Operators read the state of a switch from this sign, seen through a 56 mm round hole in the face plate. It must turn with the main shaft, 60° each way from open, and must not be able to slip on it. Depths count from the back of the face plate.

The shaft's end, 12 mm in diameter and with a flat 4.5 mm from its axis, on the underside at open, stops at 6 mm. A 4 mm cross pin goes through it at 17.6 mm. A small crank on the same shaft has its front face at 23.7 mm, and should be kept from sliding forwards. Between them, at 8.6 to 10.5 mm, a sliding plate leaves a slot 20 mm wide round the shaft. At open the sign's line must lie 36° clockwise from horizontal. Nothing behind may show through the hole. Indoors, -25 to 40 °C, 1,500 a year.

I make the sign and its hub one moulding in black glass-filled nylon. The disc is 64 mm across, 4 mm more than the hole on every side, and 3 mm thick. It turns 0.6 mm behind the face plate.

The hub is 18 mm in diameter, so it passes the 20 mm slot with 1 mm a side. It is 20 mm long and ends just short of the small crank, which therefore cannot slide off. The walls are 2.4 to 3 mm, close to the disc's own thickness, to limit sink marks. Only at the bore's flat do they grow, to 4.3 mm at the disc, and a shallow sink mark may show there. Hub and bore both taper for the mould, and a 1 mm radius eases the corner under the disc.

The cross pin's 4 mm hole is drilled through the hub after moulding, 14 mm behind the disc. The pin gives a positive drive, whatever the fit on the shaft. But the pin's hole goes straight through, so with a round bore the sign could also be pinned half a turn out, with the unequal strokes at the line's ends, 22 and 8 mm, changed over. The bore therefore has a flat on the underside at open, so that it fits the shaft one way only. The flat tapers too, from 4.7 mm off the centre at the disc to 5 mm at the mouth, and clears the shaft's own by at least 0.2 mm. The line is 46 mm long, sunk 0.6 mm into the front at the required angle, so it can be filled with paint and does not rub off.

The part in build123d (millimetres):

```python
"""Position disc, at open. z = 0 is the disc's back, 3.6 mm behind the back of the face plate; z points to the operator, y up."""

from build123d import *

UP = (Align.CENTER, Align.CENTER, Align.MIN)
DOWN = (Align.CENTER, Align.CENTER, Align.MAX)
DISC_D = 64
DISC_T = 3
DISC_HUB = (18, 20)
STEM_D = 12
BORE_FLAT = (4.7, 5)  # from the centre, at the disc and at the mouth; the shaft's flat is at 4.5
SMALL_PIN = 4
DISC_CROSS = 14


def cross_hole(z, d):
    with Locations((0, 0, z)):
        Cylinder(d / 2, 60, rotation=(0, 90, 0), mode=Mode.SUBTRACT)


def disc_moulding():
    with BuildPart() as disc:
        Cylinder(DISC_D / 2, DISC_T, align=UP)
        Cone(DISC_HUB[0] / 2 - 0.4, DISC_HUB[0] / 2, DISC_HUB[1], align=DOWN)
        fillet(disc.faces().filter_by(Axis.Z).sort_by(Axis.Z)[1].inner_wires().edges(), 1)
        with BuildPart(mode=Mode.SUBTRACT):  # the bore, with a flat below: it fits the shaft one way only
            Cone(STEM_D / 2 + 0.2, STEM_D / 2, DISC_HUB[1], align=DOWN)
            with BuildSketch(Plane.YZ):
                Polygon((-STEM_D, -DISC_HUB[1]), (-BORE_FLAT[1], -DISC_HUB[1]), (-BORE_FLAT[0], 0), (-STEM_D, 0), align=None)
            extrude(amount=STEM_D, both=True, mode=Mode.SUBTRACT)
        with BuildSketch(Plane.XY.offset(DISC_T).rotated((0, 0, -36))):  # the line that shows the blades' position
            Rectangle(46, 2.5)
            with Locations((21.75, -3)):
                Rectangle(2.5, 8)
            with Locations((-23, 8)):
                Rectangle(4, 22)
        extrude(amount=-0.6, mode=Mode.SUBTRACT)
    return disc.part


with BuildPart() as disc:
    add(disc_moulding())
    cross_hole(-DISC_CROSS, SMALL_PIN)

result = disc.part
```
